A drone's removable arm is a tube of 47 mm bore, full of wiring, that an 8 mm lock pin crosses each time the arm is fitted. Depending on the socket, the pin goes in vertically 62 mm from the tube's end or horizontally 51 mm from it, both through the axis. Keep the leads out of both paths: eight of 4 mm, four of 2 mm, one of 3 and one of 2.5. A plug fills the first 18 mm of the tube. The tube's own holes, 8.1 mm wide, carry the pin's load. Each year takes 150.

With a pin pushed in blind, the leads need a wall between them and it. I give each of the two possible pins its own tunnel across the tube, with an 8.8 mm bore. That is wider than the tube's holes, so the pin never bears on the guide. The tunnels are only 11 mm apart, so their 1.2 mm walls merge where they cross.

A thin ring, 46.6 mm outside and 27 mm long, holds them and is bonded into the tube; a pin through each tunnel lines it up while the adhesive sets. The crossed tunnels leave four open corners, and the leads are shared among these. Two crossing bores inside a ring are awkward to mould but easy to sinter, so it is PA12, built with the ring upright.

The part in OpenSCAD (millimetres):

```openscad
/*
Lead guide. Bonded into the spar, the arm's tube, with a pin through each tunnel; the leads pass in its four corners.

x runs outward along the tube's axis and counts from the aircraft's centre: the tube's end is at x = 230. z is up.
*/

$fn = 96;

LOCK_D = 8;
LOCK_UP_R = 292;
LOCK_SIDE_R = 281;
SPAR_D = 50;
SPAR_WALL = 1.5;
GUIDE = [273, 300];  // tunnels lead the lock pin past the spar's leads
GUIDE_WALL = 1.2;
TUBE_BOND = 0.4;

eps = 0.01;
d = SPAR_D - 2 * SPAR_WALL - TUBE_BOND;

// A cylinder along the tube's axis, longer than the guide by extra at each end.
module rod(d, extra = 0) {
    translate([GUIDE[0] - extra, 0, 0])
        rotate([0, 90, 0])
            cylinder(d = d, h = GUIDE[1] - GUIDE[0] + 2 * extra);
}

module tunnels(size) {
    translate([LOCK_UP_R, 0, 0])
        cylinder(d = size, h = 2 * d, center = true);
    translate([LOCK_SIDE_R, 0, 0])
        rotate([90, 0, 0])
            cylinder(d = size, h = 2 * d, center = true);
}

difference() {
    rod(d);
    // the bore leaves the tunnels' walls standing
    difference() {
        rod(d - 2 * GUIDE_WALL, eps);
        tunnels(LOCK_D + 0.8 + 2 * GUIDE_WALL);
    }
    tunnels(LOCK_D + 0.8);
}
```
